- Job: the last intermediate shaft of a wing servo. It is turned by a wheel fixed on it and drives the output gear.
- All heights from the shoulder at its lower end.
- Wheel: a ring 2.0 mm thick, 28 teeth, from 0.2 to 2.2; cut separately.
- Output gear: 28 teeth, module 0.3, 20°, shift −0.35, from 2.4 to 5.8, axis 6.0 mm away. The ratio is 28:12.
- Upper bush: bore 1.592 once pressed in, from 5.9 to 8.6.
- Below the shoulder a gear with a 1.6 mm bore runs free on the shaft, down to −2.0. A bush like the upper in bore follows, to −4.7.
- Stall: 0.34 N m and 174 N at the output gear; about 160 N in the upper bush and 95 N in the lower.
- Greased; 2,000 a year.

The lower journal decides the material. It hangs out through the free gear, so 95 N acts about 3.3 mm from the shoulder, and 95 × 3.3 / 0.39 mm³ gives some 800 MPa at stall. I use 16MnCr5, turned and hobbed in one piece, case-hardened and ground, with 0.15 mm fillets at both journal roots. Fatigue there is still to be tested.

The journals are 1.584 mm, which leaves 0.008 mm of play in the bushes. Their ends taper, to enter easily.

Twelve teeth with a shift of +0.35 suit the output gear at 6.0 mm centres and leave a solid core of 3.06 mm. They stand full, 4.37 mm across, from 2.2 mm up to the top at 5.8 mm. Below that they are cut back to 3.77 mm as the wheel's seat, with a 0.3 mm slope to guide it on. So the teeth turn with the wheel, and the full ones stop it. A 2.4 mm hub forms the lower shoulder.

The model, in build123d:

```python
"""Pinion 4. Origin: the shoulder at its lower end, 3.0 mm above the deck, the case's floor under the gears."""

from math import acos, cos, degrees, pi, radians, sin, tan
from typing import NamedTuple
from build123d import *

EDGE_BREAK = 0.15
MODULE, PRESSURE = 0.3, 20


class Gear(NamedTuple):
    teeth: int
    shift: float
    backlash: float
    topped: float = 0

    @property
    def tip(self):
        return MODULE * (self.teeth + 2 + 2 * self.shift) - self.topped

    @property
    def root(self):
        return MODULE * (self.teeth - 2.5 + 2 * self.shift)


MESHES = ((8, 27, 0.45, 0.01), (9, 28, 0.4, 0.01), (10, 27, 0.4, 0.01), (9, 28, 0.4, 0.005), (12, 28, 0.35, 0.005))
TOPPING = 0.04  # off a pinion's diameter, so that its tips keep a land
PINIONS = {n: Gear(z, shift, thin, TOPPING) for n, (z, _, shift, thin) in enumerate(MESHES)}  # 0 is the motor's; pinion n drives wheel n + 1
CENTRES = [MODULE * (pinion + wheel) / 2 for pinion, wheel, *_ in MESHES]
FACE = {1: 0.6, 2: 0.7, 3: 1, 4: 2, 5: 3.4}
WHEEL_GAP = 0.2
HUB_H = 0.1
LEVEL = {n: HUB_H + n * WHEEL_GAP + sum(FACE[k] for k in range(1, n)) for n in FACE}  # each wheel's underside, above the deck
STUB_CUT = 0.3
STUB_LEAD = {1: 0.2, 2: 0.2, 3: 0.3, 4: 0.3}  # the ends of these teeth slope, and find the wheel's hole
PINION_HUB = {1: 2.1, 2: 2.4, 3: 2.1, 4: 2.4}
PINION_FOOT = {n: LEVEL[n] - (HUB_H if n < 3 else WHEEL_GAP) for n in PINION_HUB}
PINION_TOP = {n: LEVEL[n + 1] + FACE[n + 1] + (HUB_H if n == 3 else 0) for n in PINION_HUB}  # pinion 3 is longer, so that its bush's flange clears wheel 4
OUTPUT_X = -9.3
SHAFT_B_X = OUTPUT_X + CENTRES[4]
SHAFT_A_X = SHAFT_B_X + CENTRES[1]


class Shaft(NamedTuple):
    x: float
    bore: float  # of its free gear and of its two bushes, which are alike
    seat: float  # of a bush, in the case
    bush_l: float
    flange_t: float
    journal_l: float  # above its pinion
    end: float  # its lower end, above the deck


SHAFT_A, SHAFT_B = Shaft(SHAFT_A_X, 1.2, 2, 1.3, 0.2, 1.6, -1.1), Shaft(SHAFT_B_X, 1.6, 2.3, 2.7, 0, 2.6, -1.7)
SHAFT_OF = {1: SHAFT_A, 2: SHAFT_B, 3: SHAFT_A, 4: SHAFT_B}
JOURNAL_PLAY = 0.016  # in a free gear, and in a bush before it is pressed in
JOURNAL_FILLET = 0.15
LEAD_IN = 0.3


def polar(radius, angle):
    return radius * cos(angle), radius * sin(angle)


def flank(gear, tip, root):
    """Radius and half angle of a tooth, from its root to its tip."""
    alpha = radians(PRESSURE)
    pitch_r = MODULE * gear.teeth / 2
    base_r = pitch_r * cos(alpha)
    involute = lambda a: tan(a) - a
    half = (MODULE * (pi / 2 + 2 * gear.shift * tan(alpha)) - gear.backlash) / (2 * pitch_r) + involute(alpha)
    low = max(base_r, root / 2)
    radii = [low + (tip / 2 - low) * (k / 4) ** 1.5 for k in range(5)]
    return [(root / 2, half)] * (root / 2 < base_r) + [(r, half - involute(acos(base_r / r))) for r in radii]


def teeth(gear, tip=None, root=None):
    """A spur gear's section, with a tooth on +X."""
    tip, root = tip or gear.tip, root or gear.root
    side, step = flank(gear, tip, root), 2 * pi / gear.teeth
    rising, falling = ([polar(r, way * a) for r, a in side] for way in (-1, 1))
    with BuildLine() as tooth:
        for points in (rising, falling):
            Spline(points[-5:])
            if len(points) > 5:
                Line(points[:2])
        ThreePointArc(rising[-1], (tip / 2, 0), falling[-1])
        ThreePointArc(falling[0], polar(root / 2, step / 2), polar(root / 2, step - side[0][1]))
    with BuildSketch() as section:
        make_face([edge.rotate(Axis.Z, degrees(k * step)) for k in range(gear.teeth) for edge in tooth.edges()])
    return section.sketch


def turned(*corners):
    """A half section through (diameter, height) corners, to revolve about Z."""
    with BuildSketch(Plane.XZ) as section:
        with BuildLine():
            Polyline([(d / 2, z) for d, z in corners], close=True)
        make_face()
    return section.sketch


def mouth(d, size, z, way=1):
    """The lead-in of a hole of diameter d that opens at height z, upward (way 1) or downward: a spot drill's cone."""
    return turned((0, z), (d + 2 * size, z), (0, z - way * (d / 2 + size)))


def stub_profile(n):
    """Pinion n under its working teeth, as (diameter, height) from its foot: a plain hub, then the shortened teeth of wheel n's seat."""
    gear, hub, seat = PINIONS[n], PINION_HUB[n], LEVEL[n] - PINION_FOOT[n]
    stub, start = gear.tip - 2 * STUB_CUT, round(gear.root - 0.1, 1)
    return [(hub, 0), (hub, seat), *[(start, seat)] * (start > hub), (stub, seat + STUB_LEAD[n]), (stub, seat + FACE[n])]


def journal(d, shoulder, end):
    """A journal from its shoulder to its tapered end, with a fillet at its root."""
    way, r = (1 if end > shoulder else -1), JOURNAL_FILLET
    with BuildSketch(Plane.XZ) as section:
        with BuildLine():
            root = RadiusArc((d / 2 + r, shoulder), (d / 2, shoulder + way * r), way * r)
            Polyline(root @ 1, (d / 2, end - way * LEAD_IN), (d / 2 - EDGE_BREAK, end), (0, end), (0, shoulder), root @ 0)
        make_face()
    return section.sketch


n = 4

gear, shaft, length = PINIONS[n], SHAFT_OF[n], PINION_TOP[n] - PINION_FOOT[n]
stub, clear, d = stub_profile(n), gear.tip + 1, shaft.bore - JOURNAL_PLAY
with BuildPart() as pinion:
    extrude(teeth(gear), amount=length, dir=(0, 0, 1))
    revolve(turned(*stub, (clear, stub[-1][1]), (clear, 0)), mode=Mode.SUBTRACT)
    if n < 3:
        Hole(shaft.bore / 2)
        revolve(mouth(shaft.bore, JOURNAL_FILLET, length), mode=Mode.SUBTRACT)
    else:
        revolve(journal(d, 0, shaft.end - PINION_FOOT[n]))
        revolve(journal(d, length, length + shaft.journal_l))

result = pinion.part
```
